- A 25 mm pivot pin carries the tilting head of a glazing robot. The head's bronze bushes should turn on the pin, and the pin should not turn in the plates that hold it.
- This piece keeps the pin from turning.
- The pin's head is 36 mm across and 6 mm high, and lies against the outer face of a flat plate.
- The pin is of alloy steel 42CrMo4.
- The plate has a tapped M8 hole 40 mm from the pin's axis.
- A grease nipple in the middle of the pin's head has to stay within reach.
- Torque: up to 20 kN on the pin with friction of 0.2, which makes 50 N m.
- Outdoors, greased now and then. One per machine, 60 a year.

At the screw, 40 mm out, 50 N m is 1.25 kN. That is little, so mild steel of 5 mm will do, laser-cut in one outline.

The shape is a ring with a tongue. The ring has an opening of 36.15 mm, slips round the pin's head and is welded there, which leaves the nipple free. Its outside is 48 mm, so about 6 mm of metal is left all round for the seam. At 5 mm it is 1 mm lower than the head, and the weld sits in that step. The pin's 42CrMo4 hardens and can crack beside a cold weld, so its head is heated to about 250 °C first and left to cool slowly.

The tongue is 22 mm wide and rounded about the screw, with a 9 mm hole. That clearance lets the M8 find its thread although the flag was welded on before the pin went in.

The model, in CadQuery:

```python
"""Pin flag. Welded round the tilt pin's head and screwed to the nose plate, so that the pin turns in its bushes only."""

import cadquery as cq

WELD_GAP = 0.15
CLEAR = {3: 3.4, 4: 4.5, 5: 5.5, 6: 6.6, 8: 9, 10: 11, 12: 13.5, 16: 17.5}  # ISO 273
PIVOT_PIN = 25
FLAG, FLAG_SCREW = (48, 22, 5), 40
PIN_RIM = 5.5

tail = (
    cq.Workplane("XY")
    .center(-FLAG_SCREW / 2, 0)
    .slot2D(FLAG_SCREW + FLAG[1], FLAG[1])
    .extrude(FLAG[2])
)

flag = (
    cq.Workplane("XY")
    .circle(FLAG[0] / 2)
    .extrude(FLAG[2])
    .union(tail)
    .faces(">Z")
    .workplane(origin=(0, 0, 0))
    .hole(PIVOT_PIN + WELD_GAP + 2 * PIN_RIM)
    .pushPoints([(-FLAG_SCREW, 0)])
    .hole(CLEAR[8])
)

result = flag
```
